Links a drone camera's slide-in shoe to the four rubber balls that keep vibration from the camera.

- Datum: the centre of the shoe's flat underside. The shoe has M3 threads at x = ±12, y = ±12.
- Ball centres: x = ±51, y = ±45. Each has a neck of 7 mm with a groove for 1.5 mm sheet. The groove's lower edge is 9.5 mm below the datum.
- A fixed rail, 68 × 52 mm and central, lies 0.5 mm above the datum. The part must slide under it with the shoe.
- Several thin leads pass down through the middle.
- Load: a 0.45 kg camera unit, at up to 3 g. Outdoors.
- 100 a year.

The balls' grooves ask for 1.5 mm sheet, and their seats lie 8 mm lower than a sheet screwed to the shoe. So I cut one blank and bend it: a flat middle, four legs sloping down at 25°, and a level pad at the end of each.

At 3 g each pad carries 0.45 × 9.81 × 3 / 4 = 3.3 N. The ball's centre is 36 mm from the middle of the leg's root, which makes 3.3 × 36 = 119 N mm. The leg runs aslant: it measures 9 mm along the bend, but only 5.8 mm square across. With all of the moment taken as bending, that is 119 × 6 / (5.8 × 1.5²) = 55 MPa. 5052-H32 yields at about 190 MPa, so it bears that easily, and it takes the 1.5 mm inside radius without cracking.

The two legs on each side share their bend lines, so they are bent together. The pads are 15 mm across, with 7 mm holes for the balls' necks. The middle has four 3.4 mm screw holes and a 10 mm hole for the leads. All of it lies below the shoe's face, so it clears the rail.

CAD program (CadQuery, mm):

```python
"""Upper spider. z points up, and the datum, the centre of the shoe's underside, lies at (0, 0, 311.5)."""

import math
import cadquery as cq

CLEAR = {2: 2.4, 2.5: 2.9, 3: 3.4, 4: 4.5}  # clearance holes
SHOE_HOLES = [(x, y) for x in (-12, 12) for y in (-12, 12)]
SPIDER_T, SPIDER_BEND, SPIDER_R, SPIDER_PAD_R, SPIDER_PLATE_Y, SPIDER_LEG = 1.5, 22, 1.5, 7.5, 28, 9
UPPER_SPIDER = (310, 302, 25)
DAMPERS = [(x, y) for x in (-51, 51) for y in (-45, 45)]
DAMPER_HOLE = 7

(top, low, slope), t, r = UPPER_SPIDER, SPIDER_T, SPIDER_R
first, half, w = SPIDER_BEND, SPIDER_PLATE_Y, SPIDER_LEG
x, y = DAMPERS[-1]
a = math.radians(slope)
sin, cos = math.sin(a), math.cos(a)
run = (top - low - (2 * r + t) * (1 - cos)) / sin

# The middle plate
middle = (
    cq.Workplane("XY", origin=(0, 0, top))
    .polyline([
        (first, -half), (first, w - half), (first - 3, w - half), (first - 3, half - w), (first, half - w), (first, half),
        (-first, half), (-first, half - w), (3 - first, half - w), (3 - first, w - half), (-first, w - half), (-first, -half),
    ])
    .close()
    .extrude(t)
    .edges("|Z")
    .filter(lambda e: abs(e.Center().x) < first - 1)
    .fillet(1)
    .faces(">Z").workplane(origin=(0, 0, 0))
    .pushPoints(SHOE_HOLES)
    .hole(CLEAR[3])
    .faces(">Z").workplane(origin=(0, 0, 0))
    .hole(10)
)

# One leg: the bend at the plate, the slope, the bend at the pad, and the pad
knee = cq.Vector(first + r * sin, 0, top - r + r * cos)
down = cq.Vector(cos, 0, -sin)
ankle = knee + down * run
sole = first + (2 * r + t) * sin + run * cos

upper_bend = (
    cq.Workplane("YZ", origin=(first, 0, top))
    .center(half - w / 2, t / 2)
    .rect(w, t)
    .revolve(slope, (0, -r - t / 2), (1, -r - t / 2))
)
ramp = (
    cq.Workplane(cq.Plane(origin=knee, xDir=down, normal=(sin, 0, cos)))
    .polyline([(0, half - w), (run, y - w / 2), (run, y + w / 2), (0, half)])
    .close()
    .extrude(t)
)
lower_bend = (
    cq.Workplane(cq.Plane(origin=ankle, xDir=(0, 1, 0), normal=down))
    .center(y, t / 2)
    .rect(w, t)
    .revolve(slope, (0, r + t / 2), (-1, r + t / 2))
)
pad = (
    cq.Workplane("XY", origin=(0, 0, low))
    .moveTo((sole + x) / 2, y)
    .rect(x - sole, w)
    .extrude(t)
    .moveTo(x, y)
    .circle(SPIDER_PAD_R)
    .extrude(t)
    .moveTo(x, y)
    .circle(DAMPER_HOLE / 2)
    .cutBlind(t)
)
leg = upper_bend.union(ramp).union(lower_bend).union(pad)

legs = leg.union(leg.mirror("XZ"))
legs = legs.union(legs.mirror("YZ"))

result = middle.union(legs)
```
